Grease from a fixed nipple must cross a gap into a sliding ball nut. This part bridges that gap while the nut is parked. Datum: the mouth of the nut's grease port, x forward along the axis.

- Nut: a flat 20 mm above the axis, with a plain port 5 H9, 6 mm deep.
- Barrel: bore 50 mm. The nipple's port opens in it with a mouth 8.6 mm across, centred at x −2 when parked, ±1 mm.
- Piston: begins at x 5.
- Screw heads reach back to x −8.5; nothing may stand further back.
- Between greasings it travels through the barrel at 250 mm/s and must not scratch the bore.
- No tool reaches it once the barrel is on.
- 1,200 a year.

Acetal won't score the aluminium bore if the two touch, and at this volume the piece is milled, with no mould to pay for.

Its crown follows the bore at a radius of 24.9 mm, so the gap is 0.1 mm and little grease escapes sideways. The body is 13 × 16 mm and sits 2 mm behind its stem. It therefore centres under the nipple's port and overlaps the mouth by 2.2 mm fore and aft, or 1.2 mm at the worst parking error. It ends 0.5 mm short of the piston and level with the screw heads.

A 5.08 mm stem, 4 mm long, presses into the nut's port. The bore above keeps it from ever coming out, so it needs no screw. A 2.5 mm hole, countersunk to 4.5 mm, leads the grease down through the stem.

The model, in FreeCAD:

```python
"""Grease shoe. Its origin is the mouth of the nut's port; x runs along the axis and z outward."""

import FreeCAD as App
import Part
from FreeCAD import Vector

SEAM = 0.3  # small edge break
BORE = 50  # the barrel's bore, H7
NUT_FLATS = 40
NUT_PORT = 5
SHOE_L, SHOE_W, SHOE_CORNER, SHOE_SHIFT = 13, 16, 1, 2  # its middle lies behind its stem
SHOE_R = BORE / 2 - 0.1
SHOE_H = SHOE_R - NUT_FLATS / 2
SHOE_STEM, SHOE_STEM_L, GREASE_D, GREASE_MOUTH = NUT_PORT + 0.08, 4, 2.5, 4.5


def half_section(points):
    """The face that a round piece is revolved from: (diameter, z) points."""
    corners = [Vector(d / 2, 0, z) for d, z in points]
    return Part.Face(Part.makePolygon(corners + corners[:1]))


shoe = Part.makeBox(SHOE_L, SHOE_W, SHOE_H + 1, Vector(-SHOE_SHIFT - SHOE_L / 2, -SHOE_W / 2, 0))
shoe = shoe.makeFillet(SHOE_CORNER, [e for e in shoe.Edges if e.BoundBox.ZLength > SHOE_H])

# its crown follows the barrel's bore
crown = Part.makeCylinder(SHOE_R, 2 * SHOE_L)
crown.Placement = App.Placement(Vector(-SHOE_L, 0, SHOE_H - SHOE_R), App.Rotation(Vector(0, 1, 0), 90))
shoe = shoe.common(crown)

stem = half_section([(0, 0), (SHOE_STEM, 0), (SHOE_STEM, SEAM - SHOE_STEM_L), (SHOE_STEM - 2 * SEAM, -SHOE_STEM_L), (0, -SHOE_STEM_L)])
shoe = shoe.fuse(stem.revolve(Vector(0, 0, 0), Vector(0, 0, 1), 360)).removeSplitter()

# the grease hole and its 90 degree mouth, both run out past the crown
hole = Part.makeCylinder(GREASE_D / 2, SHOE_STEM_L + SHOE_H + 2, Vector(0, 0, -SHOE_STEM_L - 1))
mouth = Part.makeCone(0, GREASE_MOUTH / 2 + 1, GREASE_MOUTH / 2 + 1, Vector(0, 0, SHOE_H - GREASE_MOUTH / 2))
shoe = shoe.cut(hole).cut(mouth)

result = shoe.removeSplitter()
Part.show(result)
```
